We need the lower half of the clamp that holds a drone's motor on the end of its arm. Take the motor's upright axis, where it crosses the arm's axis, as datum. The arm is a level carbon tube, 20 mm outside, ending 18 mm inboard of the datum. The upper half carries the motor. It reaches from 50 mm inboard to 18 mm outboard, is 35 mm wide and 15 mm high, and has 3.4 mm holes at 44 and 27 mm inboard, 13.5 mm either side of the arm's axis. The two halves must stay 0.6 mm apart when closed. The rotor lifts the upper half with up to 26 N at the datum. The part works outdoors in sun, beside a warm motor. Make 120 a year.

Thrust tips the clamp about its inboard end, so this half presses up on the tube's end with 26 x 50/32 = 41 N. That is little; the bolts' grip matters more. An M3 bolt at 0.25 N m pulls about 420 N, which under a 7 mm washer is 14 MPa, so the bolt areas stay solid.

ASA stands sun and warmth. I print it on its outer face: the layers then run along the arm and the tube's groove opens upward, free of supports.

The outline follows the upper half. The depth is 14 mm from the tube's axis, which leaves 4 mm under the tube. Below the motor nothing needs holding, so a 28 x 27 mm pocket lightens the nose and leaves 4 mm walls and a 3 mm floor.

The model, in CadQuery:

```python
"""Mount lower."""

import cadquery as cq

M3_CLEAR = 3.4
BIG_TUBE = 20
SLIT = 0.6  # between the halves of every clamp
BIG_BOLTS = 27
MOTOR_R = 340
ARM_START, ARM_LEN = 67, 255
MOUNT_IN = 50
MOUNT_OUT = 18
MOUNT_W = 35
MOUNT_NOSE_R = 10
MOUNT_LOWER_H = 14
MOUNT_BOLTS = [(x, s * BIG_BOLTS / 2) for x in (-44, -27) for s in (-1, 1)]


def mount_half(side, high):
    """The block above (1) or below (-1) the tube; the motor's axis is at the origin."""
    half = (
        cq.Workplane("XY")
        .workplane(offset=side * SLIT / 2)
        .center((MOUNT_OUT - MOUNT_IN) / 2, 0)
        .rect(MOUNT_IN + MOUNT_OUT, MOUNT_W)
        .extrude(side * (high - SLIT / 2))
        .edges("|Z and >X")
        .fillet(MOUNT_NOSE_R)
        .edges("|Z and <X")
        .fillet(1.5)
    )
    tube = (
        cq.Workplane("YZ", origin=(ARM_START + ARM_LEN - MOTOR_R, 0, 0))
        .circle(BIG_TUBE / 2)
        .extrude(-MOUNT_IN)
    )
    bolts = (
        cq.Workplane("XY")
        .pushPoints(MOUNT_BOLTS)
        .circle(M3_CLEAR / 2)
        .extrude(side * high)
    )
    return half.cut(tube).cut(bolts)


# lightening pocket
pocket = (
    cq.Workplane("XY")
    .rect(28, 27)
    .extrude(3 - MOUNT_LOWER_H)
    .edges("|Z")
    .fillet(7)
)

result = mount_half(-1, MOUNT_LOWER_H).cut(pocket)
```
